Three of these stand between the magnet and the fixed plate of a motor brake. They set its air gap and guide its armature. Datum: pole face of the magnet, z toward the plate.
- Magnet: a seat 5 across and 2.3 deep, with a 5.4 mouth, over an M3 thread.
- An M3 screw clamps the plate, through this part, to the magnet.
- Between pole face and plate lie the armature, 3.8, and the friction disc, 3.5. The new air gap must be 0.15 to 0.2.
- The armature slides along the part in a slot 6.7 wide, by up to 0.3. It should have little play, since it passes on the brake's torque: at worst 72 N sideways on one collar.
- Dry, with some brake dust.
- 18,000 a year.

The length that matters is from pole face to plate: 3.8 + 3.5 + 0.2 = 7.5 at most, as drawn, and 7.45 at least, for a gap of 0.15. I turn stub, shoulder and outside in one chucking from free-cutting bar, part the collar off, and grind its top to length, since turning alone would use up much of the 0.05 allowed on the gap. Errors in the thickness of armature and disc come out of the same 0.05. So the three collars of a brake are ground together, after zinc plating, to the measured thickness of its armature and disc plus 0.175, within 0.02 either way.

The stub is 4.95 across, a close fit that centres the collar. It is 2 long in a 2.3 seat, so it never bottoms, and the shoulder on the pole face sets the height.

The outside is 6.5, which gives the armature 0.2 of play in its slot. That also makes the shoulder wide enough to bear outside the seat's 5.4 mouth. The bore of 3.2 passes the M3 screw. The top edge is tapered, 0.3 over a length of 0.6, to lead the armature on. Zinc keeps rust off the sliding face.

CAD program (CadQuery, mm):

```python
"""Brake collar. Its stub stands in the magnet, and its shoulder on the pole face sets the gap."""

import cadquery as cq

HOUSING_Z = 124.5
CUP_L = 24.5
AIR_GAP = 0.2
ARMATURE_T = 3.8
DISC_T = 3.5
SPACER_D = 6.5
SPACER_BORE = 3.2
STUB_D = 4.95
STUB_L = 2
SPACER_LEAD = 0.6
CUP_END_Z = HOUSING_Z + CUP_L
ARMATURE_Z = CUP_END_Z + AIR_GAP
DISC_Z = ARMATURE_Z + ARMATURE_T
BRAKE_PLATE_Z = DISC_Z + DISC_T
SPACER_L = BRAKE_PLATE_Z - CUP_END_Z


def half_section(*corners):
    """The face to revolve, from (diameter, z) corners."""
    return cq.Workplane("XZ").polyline([(d / 2, z) for d, z in corners]).close()


SHAFT_CHAMFER = 0.3

collar = half_section(
    (SPACER_BORE, -STUB_L),
    (STUB_D - 2 * SHAFT_CHAMFER, -STUB_L),
    (STUB_D, SHAFT_CHAMFER - STUB_L),
    (STUB_D, 0),
    (SPACER_D, 0),
    (SPACER_D, SPACER_L - SPACER_LEAD),
    (SPACER_D - SPACER_LEAD, SPACER_L),
    (SPACER_BORE, SPACER_L),
).revolve(360, (0, 0, 0), (0, 1, 0))

result = collar
```
